Cells in a battery box are squeezed between a bolted front plate and a fixed rear abutment. Side rails hold the two ends together, and guide the cells sideways. Each side has two, centred near the outer bolts at heights 26 and 183 mm: four per box, 12,000 a year.

Measured in mm, x outward from the middle, y back from the front, heights from the underside:

- front post: rear face at y 95, x 186 to 218.5
- abutment: front face at y 680.6, top at height 196
- side wall: inner face at x 218.5
- cells, with a 1 mm liner: up to x 186, and they need a smooth face there
- sunk handles and their nuts: keep out of heights 86 to 160

Two aged rows push with 24 kN. A side takes 3/16 of it, 4.5 kN, so each rail is pulled with 2.25 kN. The box is lifted by hand; save weight.

The rail has to fill 32.5 mm between cells and side wall, but 2.25 kN needs little section. A channel of 1.5 mm DC01, laser-cut and folded twice, does this with thin sheet. Its web faces the cells and gives the liner a smooth face 26 mm high. Its two legs reach the wall and are welded to it, so they also stiffen the wall.

The length is 585.6 mm, from post to abutment, and both ends are welded. With a height of 26 mm the upper rail ends level with the abutment at 196 mm and stays 10 mm above the handles' zone.

Twelve slots of 30 x 16 mm through both legs save about 120 g a rail. Across a slot some 81 mm² remain: 2,250 / 81 = 28 MPa on average, low for soft sheet. The slots are in the legs only, so no edge touches the liner. Both ends are alike, and one part serves all four places.

The model, in build123d:

```python
"""Side rail. A channel along y: its web's face on x = 0, its legs toward +x."""

from build123d import *

SIDES = (-1, 1)
THIN = 1.5
SOFT_BEND = 1
PLATE_T, POST_T = 5, 8  # flat steel that is not bent
WIDTH = 440
WALL_X = WIDTH / 2 - THIN  # inner face of a side wall
CELL_T = 71.7
CELLS = 8
END_LINER = 3
PAD_GAP = 2
CELL_PITCH = CELL_T + PAD_GAP
ROW_L = CELLS * CELL_PITCH - PAD_GAP
BAY_W = 177
BAY_L = ROW_L + 2 * END_LINER
FRAME_TOP, DIVIDER_W = 196, 18
RAIL_X = DIVIDER_W / 2 + BAY_W
POST_T, POST_THREAD, POST_TOP = 8, 18, FRAME_TOP - 2 * THIN
RAIL_H, RAIL_W, RAIL_L = 26, WALL_X - RAIL_X, BAY_L - POST_T
RAIL_SLOT, RAIL_SLOT_PITCH, RAIL_SLOTS = (30, 16), 48.5, 12


def bent(plane, corners, t, skin=0, bend=SOFT_BEND):
    """Section of sheet t thick along a middle line, bent square at each corner; skin thickens both faces."""
    points = [Vector(corner) for corner in corners]
    ways = [(b - a).normalized() for a, b in zip(points, points[1:])]
    lefts = [Vector(), *[Vector(-way.Y, way.X) * (t / 2 + skin) for way in ways], Vector()]
    faces = {side: [p + (a + b) * side for p, a, b in zip(points, lefts, lefts[1:])] for side in SIDES}
    with BuildSketch(plane) as section:
        Polygon(*faces[-1], *reversed(faces[1]), align=None)
        for side, face in faces.items():
            for corner, before, after in zip(face[1:], ways, ways[1:]):
                inner = before.cross(after).Z * side > 0
                fillet(section.vertices().sort_by_distance(corner)[0], bend * t - skin if inner else (bend + 1) * t + skin)
    return section.sketch


m, z = THIN / 2, (RAIL_H - THIN) / 2
with BuildPart() as rail:
    extrude(bent(Plane.XZ, [(RAIL_W, z), (m, z), (m, -z), (RAIL_W, -z)], THIN), RAIL_L / 2, both=True)
    with BuildSketch():
        with Locations((RAIL_W / 2, 0)), GridLocations(0, RAIL_SLOT_PITCH, 1, RAIL_SLOTS):
            SlotOverall(*RAIL_SLOT, rotation=90)
    extrude(amount=RAIL_H, both=True, mode=Mode.SUBTRACT)

result = rail.part
```
